- Supports one of the two chains of a floor conveyor that pushes cars through a wash.
- The conveyor comes in sections, 3,210 mm from joint to joint. Each has five cross ties, 770 mm apart, the middle one at half length.
- Heights from the slab: the ties' tops are at -10 mm. A bought plastic guide, on which the chain slides, clips over a rail 40 mm wide and must sit on a face at +30.
- The chain's middle runs 25 mm from the inner face of the section's side wall.
- Worst load: a braked wheel climbs the pusher and puts up to 4.65 kN on one rail, anywhere along it.
- Water, grit and road salt; the rail can't be repainted in place.
- 960 a year.

The guide and the ties fix the outside at 40 × 40 mm, which leaves the wall to choose. Taken as a simple beam between two ties, the rail sees 4,650 × 770 / 4 = 895 N·m. A box with 3 mm walls has a section modulus of about 4,660 mm³, so the stress is 192 MPa against 235 for S235.

A closed box also gives the clip-on guide two clean sides to grip. It leaves 5 mm to the side wall for the guide's skirt.

The tube is sawn square and welded to the ties, and the whole section is hot-dip galvanised. Its ends stay open, so zinc gets in and out and the inside is protected too.

The length is 3,208 mm, 1 mm short at each end. Neighbouring sections then meet with a 2 mm gap, which the zinc and small errors in length can use up.

CAD program (CadQuery, mm):

```python
"""Chain rail, along y. It is drawn about its own middle, which lies 10 mm above the slab."""

import cadquery as cq

SECTION_L = 3210
TRACK_WALL = 3
CHAIN_RAIL = 40


def box_tube(w, h, wall, start, end):
    """Hollow section, EN 10219, along y; w is the level side."""
    section = cq.Workplane("XZ", origin=(0, end, 0))
    outer = section.rect(w, h).extrude(end - start).edges("|Y").fillet(2 * wall)
    inner = section.rect(w - 2 * wall, h - 2 * wall).extrude(end - start).edges("|Y").fillet(wall)
    return outer.cut(inner)


w = CHAIN_RAIL
h = CHAIN_RAIL
beyond = -1

result = box_tube(w, h, TRACK_WALL, 1 - SECTION_L / 2, SECTION_L / 2 + beyond)
```
